Wanted: the gear that turns a handle's rotation into the slide's travel in an oil-immersed tap switch. Each 60° step of the handle must move the slide by 22 mm, the pitch of its contacts; the full swing is ±120°.

Heights are from the rack's mid-height.
- The rack is laminate, module 2, 20°, with a flat toothed face 24 mm high. Its tooth tips are 19.6 mm from the shaft's axis; welding can shift that by a little less than 0.6 mm either way.
- The upright shaft is 16 mm thick, starts at −12 mm, and has a 4 mm cross hole at +24 mm. At the middle setting this hole runs along the rack, and a gap between the rack's teeth lies squarely opposite the shaft's axis.
- A fixed housing, 36 mm across, ends at +35 mm above the gear. The gear must stop the shaft from rising more than 0.5 mm.

If the slide jams, hands can put 10 N m on the shaft. The oil reaches 100 °C and insulates 10 kV contacts close by, so no metal dust may get into it. One per switch, 500 a year.

The step fixes the gear: 22 mm in 60° needs a pitch radius of 22 / 1.047 = 21 mm, which is 21 teeth of module 2.

It is phenolic laminate, which runs on the laminate rack in hot oil without making metal dust. The blank is cut from 50 mm plate with its layers square to the bore; in rod they run along it, and the tension at the root would part them in some teeth. It is turned and reamed, then hobbed on its own bore so that the teeth run true.

The teeth are 24 mm wide, as high as the rack's flat face. Their roots lie at 18.5 mm radius, 1.1 mm from the rack's tips, so the mesh stays free when welding brings the two closer. A jammed slide loads a tooth with 10 / 0.021 = 476 N, about 30 MPa at its root.

A 32 mm hub rises to +34.5 mm, where the housing stops it after 0.5 mm. It is slimmer than the 37 mm root circle, so the hob runs out freely. A 4 mm pin, 30 mm long, crosses hub and shaft well above the teeth, and presses the laminate with about 435 / (7 × 4) = 16 MPa at 10 N m. Its hole runs between the layers, and a spring pin would force them apart and split the hub. So the pin must be solid and a press fit in the shaft alone, with the hub's hole reamed 0.03 mm wider than the pin; the model still has this hole at the pin's own 4 mm.

One tooth stands square to the cross hole and enters the rack's gap at the middle setting. Opposite it, 21 teeth leave a gap, so a gear pinned half a turn round sets the slide half a tooth pitch, 3.1 mm, off its contacts. The cross hole allows both ways, so a 2 mm dimple, 1 mm deep, marks the lower face under that tooth, at 14 mm radius. It is turned toward the rack at the middle setting, before the pin goes in.

The part in build123d (millimetres):

```python
"""Pinion."""

from math import acos, cos, degrees, pi, radians, sin, tan
from build123d import *

FIN_Z = 264
FIN_H = 1042
NECK_Z, NECK_H = FIN_Z + FIN_H, 80
FRAME_Z = NECK_Z + NECK_H
FRAME_T = 8
STOP_T = 4
COVER_T = 10
UNDER_Z = FRAME_Z + FRAME_T + STOP_T
TOP_Z = UNDER_Z + COVER_T
SWITCH_Z = 1325
MODULE = 2
TEETH = 21
PRESSURE_ANGLE = 20
BACKLASH = 0.2
PITCH_R = MODULE * TEETH / 2
PINION_W, PINION_HUB_D, PINION_PIN_Z = 24, 32, 24
PINION_MARK_D, PINION_MARK_DEPTH, PINION_MARK_R = 2, 1, 14
SHAFT_D = 16
CROSS_PIN = (4, 30)
GLAND_NECK_L = 48
END_PLAY = 0.5
SIDES = (-1, 1)
ABOVE = (Align.CENTER, Align.CENTER, Align.MIN)


def polar(radius, angle):
    return radius * cos(radians(angle)), radius * sin(radians(angle))


def pinion_outline():
    """Involute teeth, the first on +x."""
    base, root, tip = PITCH_R * cos(radians(PRESSURE_ANGLE)), PITCH_R - 1.25 * MODULE, PITCH_R + MODULE

    def involute(radius):
        return tan(acos(base / radius)) - acos(base / radius)

    radii = [base + (tip - base) * k / 4 for k in range(5)]
    flank = [(r, degrees((pi * MODULE - BACKLASH) / (4 * PITCH_R) + involute(PITCH_R) - involute(r))) for r in radii]
    step, foot = 360 / TEETH, flank[0][1]
    with BuildSketch() as sketch:
        with BuildLine():
            for at in (k * step for k in range(TEETH)):
                rising, falling = ([polar(r, at + side * half) for r, half in flank] for side in SIDES)
                Line(polar(root, at - foot), rising[0])
                Spline(*rising)
                ThreePointArc(rising[-1], polar(tip, at), falling[-1])
                Spline(*falling)
                Line(falling[0], polar(root, at + foot))
                ThreePointArc(polar(root, at + foot), polar(root, at + step / 2), polar(root, at + step - foot))
        make_face()
    return sketch.sketch


with BuildPart() as pinion:
    extrude(pinion_outline(), PINION_W / 2, both=True)
    Cylinder(PINION_HUB_D / 2, TOP_Z - GLAND_NECK_L - END_PLAY - SWITCH_Z, align=ABOVE)
    Hole(SHAFT_D / 2)
    with Locations(Plane.XZ), Locations((0, PINION_PIN_Z)):
        Hole(CROSS_PIN[0] / 2)
    with Locations((PINION_MARK_R, 0, -PINION_W / 2)):
        Cylinder(PINION_MARK_D / 2, PINION_MARK_DEPTH, align=ABOVE, mode=Mode.SUBTRACT)  # under the tooth that faces the rack at the middle setting

result = pinion.part
```
